Users of a rodless air cylinder fit their own 4 mm round magnetic switches, and need a holder that takes them anywhere along the carriage's 100 mm travel. It lies on the flat edges of two end plates, each 16 mm thick and 159 mm apart, with one M3 screw into each plate, 4 mm from its inner face. Taking the first screw and the plane of those edges as datum, the second screw is at 167 mm and the carriage's magnet travels from 33.5 to 133.5 mm, 4 mm above the screws and with its top 1.2 mm behind the plane; the carriage's side passes 1 mm behind it, the holder may stand out 16 mm and reach 14 mm above the screws, and 3,000 a year carry only switches and cables, in dry dust at −10 to 60 °C.

A switch that can sit anywhere calls for a continuous slot, and a constant section calls for extrusion. The rail is 6063-T6, sawn to 176 mm and anodised. Aluminium leaves the magnet's field alone, where a steel rail would draw it away from the switch.

The slot is 4.1 mm round with a 3.2 mm mouth, so a 4 mm switch slides in from an end and can't fall out. It runs 38 mm past the magnet's travel at both ends. The floor under it is only 0.85 mm thick, which puts the switch about 2 mm from the magnet. The lips are about 0.8 mm thick, still enough to extrude.

A 1.2 mm flange beside the slot takes the screws, so their heads stay out of the switches' way. The underside is flat and keeps the carriage's 1 mm of clearance. The screw slots are 3.4 mm wide and open at the rail's ends. They leave 0.7 mm inboard of each screw, so the sawn length needn't be exact.

CAD program (build123d, mm):

```python
"""Sensor rail. The origin lies in the plane of the plates' edges, midway between the two screws
(83.5 mm from the first) and 3 mm below them; -Y is up, and +Z points out from the plates."""

from build123d import *

stroke = 100
edge = 0.3
burr = 0.2
rail_hole_y = -3
carriage_l = 57
pad_t = 1
rail_y, rail_w, rail_h, rail_bar, rail_flange, rail_lap = -12, 12, 5, 6, 1.2, 8.5
slot_d, slot_z, slot_mouth = 4.1, 2.9, 3.2  # C-slot for 4 mm round switches
notch_w, notch_l = 3.4, 5
span = carriage_l + stroke + 2 * pad_t
rail_l = span + 2 * rail_lap
slot_y = rail_y + rail_bar / 2


def rail_section():
    with BuildSketch() as s:
        with Locations((rail_y, 0)):
            Rectangle(rail_w, rail_flange, align=Align.MIN)
            Rectangle(rail_bar, rail_h, align=Align.MIN)
        fillet(s.vertices(), 0.4)
        with Locations((slot_y, slot_z)):
            Circle(slot_d / 2, mode=Mode.SUBTRACT)
            Rectangle(slot_mouth, rail_h, align=(Align.CENTER, Align.MIN), mode=Mode.SUBTRACT)
        fillet([v for v in s.vertices() if v.Y > slot_z and abs(v.X - slot_y) < slot_d / 2 - edge], burr)  # the lips
    return s.sketch


with BuildPart() as p:
    extrude(Plane.YZ * rail_section(), rail_l / 2, both=True)
    with BuildSketch(), Locations((rail_l / 2, rail_hole_y), (-rail_l / 2, rail_hole_y)):
        SlotCenterToCenter(2 * notch_l, notch_w)  # open screw slots
    extrude(amount=rail_flange, mode=Mode.SUBTRACT)

result = p.part
```
